- The rigid back of a suction pad that carries one end of a stone slab, flat or upright.
- Datum: centre of the top face, z up, x toward the lifter's middle.
- Above: a 10 mm steel base with four M10 x 22 bolts on 108 (x) by 208 (y), over 3 mm washers.
- Hose union G1/4 from above at x = 100, y = -130, with a press-in screen 20 x 2 below it.
- Seal: foam ring 14 wide and 10 thick, 312 x 512 outside with corners of 56. Its free face is at z = -20.
- Two rubber strips, 25 x 340 x 5 with corners of 10, at x = ±74.5. The slab bears on them at z = -17.
- Load: 2.9 kN of pull; upright, about 1.2 kN along y through the strips. Vacuum to 80 kPa.
- Wet, abrasive; lightness matters.
- 300 a year.

Bolts that broke through would leak, so their threads are blind, and this sets the thickness. Each bolt enters 9 mm, in a thread 11.3 deep and a hole 13.6 deep. A 15 mm plate keeps 1.4 mm of floor below it, but only if the hole is milled flat: the point of an 8.5 mm drill is 2.6 mm long and would come through. The thread is milled too, as the 2.3 mm below it is short for a tap's lead.

Strength follows easily. If the slab were pulled off at 80 kPa, the plate's end would bend about the bolts over 138 mm: 20 N/mm², little for 6061-T6. Aluminium keeps it light and does not rust.

The outline is 320 x 520 with corners of 60, which leaves a 4 mm lip outside the seal. The seal's groove is 5 deep, so half its thickness is held. The strips sit in pockets 3 deep, whose walls take the upright slab's weight, so it does not hang on adhesive.

Everything is milled from plate: top edge rounded by 5, holes from above, groove and pockets from below.

CAD program (FreeCAD, mm):

```python
"""Left pad plate."""

import FreeCAD as App
import Part
from FreeCAD import Vector

UP = Vector(0, 0, 1)
DOWN = Vector(0, 0, -1)
SIDES = (-1, 1)
M10 = (10, 1.5)
G14 = (13.16, 1.337)
PAD_W, PAD_L, PAD_R, PAD_T, PAD_TOP, PAD_EDGE = 320, 520, 60, 15, 20, 5
SEAL_W = 14
SEAL_INSET = 4
SEAL_T = 10
PAD_PORT = (100, -130)
SCREEN_D, SCREEN_T = 20, 2
STRIP_L = 340
STRIP_W = 25
STRIP_R = 10
STRIP_POCKET = 3
STRIP_X = 74.5
BASE_BOLTS = (108, 208)
PAD_THREAD, PAD_DRILL = 11.3, 13.6  # blind, so that no bolt reaches the vacuum; its 9 of thread strip at about 30 kN, and it takes 25 N m


def corners(pitch, centre=(0, 0)):
    return [(centre[0] + a * pitch[0] / 2, centre[1] + b * pitch[1] / 2) for a in SIDES for b in SIDES]


def rounded(width, height, radius, start, end, wall=0, at=(0, 0)):
    """A rounded rectangular block from z = start to end; with a wall, a tube."""
    corner = Vector(at[0] - width / 2, at[1] - height / 2, start)
    block = Part.makeBox(width, height, end - start, corner)
    upright = [e for e in block.Edges if abs(e.tangentAt(e.FirstParameter).z) > 0.5]
    block = block.makeFillet(radius, upright)
    if wall:
        block = block.cut(rounded(width - 2 * wall, height - 2 * wall, radius - wall, start, end, at=at))
    return block


def drill(at, way, diameter, depth):
    return Part.makeCylinder(diameter / 2, depth, Vector(*at), way)


def core_of(thread):
    return round(thread[0] - thread[1], 1)


def seal_path(width, length, radius, start, end):
    return rounded(width - 2 * SEAL_INSET, length - 2 * SEAL_INSET, radius - SEAL_INSET, start, end, SEAL_W)


OUTER_STRIPS = [((s * STRIP_X, 0), (STRIP_W, STRIP_L)) for s in SIDES]  # place, size


def pad_holes(bolts, port, strips):
    holes = []
    for x, y in corners(bolts):
        holes.append(drill((x, y, 0), DOWN, core_of(M10), PAD_DRILL))
        holes.append(drill((x, y, 0), DOWN, M10[0], PAD_THREAD))
    holes.append(drill((*port, 0), DOWN, G14[0], PAD_T))
    holes.append(drill((*port, -PAD_T), UP, SCREEN_D, SCREEN_T))
    for at, size in strips:
        holes.append(rounded(*size, STRIP_R, -PAD_T, STRIP_POCKET - PAD_T, at=at))
    return holes


def make_left_pad_plate():
    part = rounded(PAD_W, PAD_L, PAD_R, -PAD_T, 0)
    part = part.makeFillet(PAD_EDGE, [e for e in part.Edges if e.CenterOfMass.z > -0.01])
    part = part.cut(seal_path(PAD_W, PAD_L, PAD_R, -PAD_T, SEAL_T - PAD_TOP))
    for hole in pad_holes(BASE_BOLTS, PAD_PORT, OUTER_STRIPS):
        part = part.cut(hole)
    return part.removeSplitter()


result = make_left_pad_plate()
Part.show(result)
```
